People board a disc-shaped aircraft over its hollow nose, and two ribs, 5° each side of the centre rib, must support the walkway. Measured from the craft's axis, the hull's outside is 235 mm above and below its mid-plane at 1,810 mm radius, 212 mm at 1,980 and 172.5 mm at 2,240. It then runs into a 125 mm nose radius centred at 2,369 mm. The skins are 3.6 mm plastic. Under the upper one lies a doubler down to 7.9 mm below the surface, as far out as 2,380 mm. A seam strip stands upright at 2,488 mm. Inboard of about 1,800 mm a duct takes the room. One foot brings 1,000 N. The inside may get damp; 20 ribs are needed a year.

The rib turns two thin skins into a box, so it must touch both along its whole length. I cut it from 5 mm marine plywood and varnish it. It bonds well, is light, and needs no tool at 20 a year.

It starts at 1,810 mm, just clear of the duct, and ends at the seam strip. Its edge follows the hull 3.8 mm below the surface, which leaves 0.2 mm for adhesive under the skin. Along the doubler the top edge drops to 8.1 mm for the same gap. The doubler is cut back round the duct and starts at about 1,822 mm here, so the first 12 mm of the top edge hangs 4.5 mm under the skin. I fill that gap with thickened adhesive, from the rib's end to the doubler and heaped a little proud, just before the upper skin goes on, so that the skin beds in it while it is wet. That takes about 12 × 5 × 4.5 = 270 mm³, or 0.3 ml, a rib.

Two windows, 200 × 270 and 200 × 190 mm, save weight. Their 80 mm corners avoid sharp notches. About 69 mm of wood remains above the middle of each. Taken as a beam fixed at both ends of a 200 mm window, that band sees 1,000 × 200 / 8 / (5 × 69² / 6) = 6 MPa, which is modest for plywood.

The part in CadQuery (millimetres):

```python
"""Walkway rib, lying flat: x runs outward from the craft's axis, y up from the hull's mid-plane."""

import math
import cadquery as cq

HULL_R, FLOAT_SKIN = 2494, 3.6
CROWN_R, SHOULDER_R, NOSE_R, NOSE_ARC = 14500, 900, 125, 66
HULL_HALF_H = 325
BOND = 0.2
SEAM_T, SEAM_H = 1.5, 24  # strips behind the level seam
RIB_T = 5
TREAD_INSET = 7.9
OUTER_TREAD = (1530, 2380)  # from radius, to radius
WALKWAY_RIB_X = 1810  # from here to the doubler, about 12, thickened adhesive fills the 4.5 between top edge and skin
WALKWAY_WINDOWS = [(1980, 200, 270), (2240, 200, 190)]


def polar(r, angle, z=0):
    return cq.Vector(r * math.cos(math.radians(angle)), r * math.sin(math.radians(angle)), z)


NOSE_CENTRE = cq.Vector(HULL_R - NOSE_R, 0, 0)
SHOULDER_CENTRE = NOSE_CENTRE - polar(SHOULDER_R - NOSE_R, NOSE_ARC)
CROWN_START = math.degrees(math.acos(SHOULDER_CENTRE.x / (CROWN_R - SHOULDER_R)))
CROWN_CENTRE = SHOULDER_CENTRE - polar(CROWN_R - SHOULDER_R, CROWN_START)


def hull_profile(inset, start):
    """The upper half of the hull's section from the radius start outward: crown, shoulder and nose."""
    crown_end = math.degrees(math.acos((start - CROWN_CENTRE.x) / (CROWN_R - inset)))
    profile = cq.Workplane("XY").moveTo(HULL_R - inset, 0)
    for centre, r, first, last in (
        (NOSE_CENTRE, NOSE_R - inset, 0, NOSE_ARC),
        (SHOULDER_CENTRE, SHOULDER_R - inset, NOSE_ARC, CROWN_START),
        (CROWN_CENTRE, CROWN_R - inset, CROWN_START, crown_end),
    ):
        profile = profile.threePointArc(centre + polar(r, (first + last) / 2), centre + polar(r, last))
    return profile.lineTo(start, 0).close()


def rib_outline(windows):
    outline = hull_profile(FLOAT_SKIN + BOND, WALKWAY_RIB_X).extrude(RIB_T).mirror("XZ", union=True)
    for x, length, height in windows:
        outline = outline.cut(
            cq.Workplane("XY").center(x, 0).rect(length, height).extrude(RIB_T).edges("|Z").fillet(80)
        )
    return outline.cut(
        cq.Workplane("XY", origin=(RIM_SEAM_R - BOND, 0, 0)).box(30, NOSE_R, RIB_T, centered=(False, True, False))
    )


def tread_seat():
    """What a rib under the walkway gives up to the treads."""
    first, last = OUTER_TREAD
    return (
        cq.Workplane("XY", origin=(first - 2, 0, 0))
        .box(last - first + 4, HULL_HALF_H, RIB_T, centered=False)
        .cut(hull_profile(TREAD_INSET + BOND, first - 2).extrude(RIB_T))
    )


RIM_SEAM_R = NOSE_CENTRE.x + math.sqrt((NOSE_R - FLOAT_SKIN) ** 2 - (SEAM_H / 2) ** 2) - SEAM_T

result = rib_outline(WALKWAY_WINDOWS).cut(tread_seat())
```
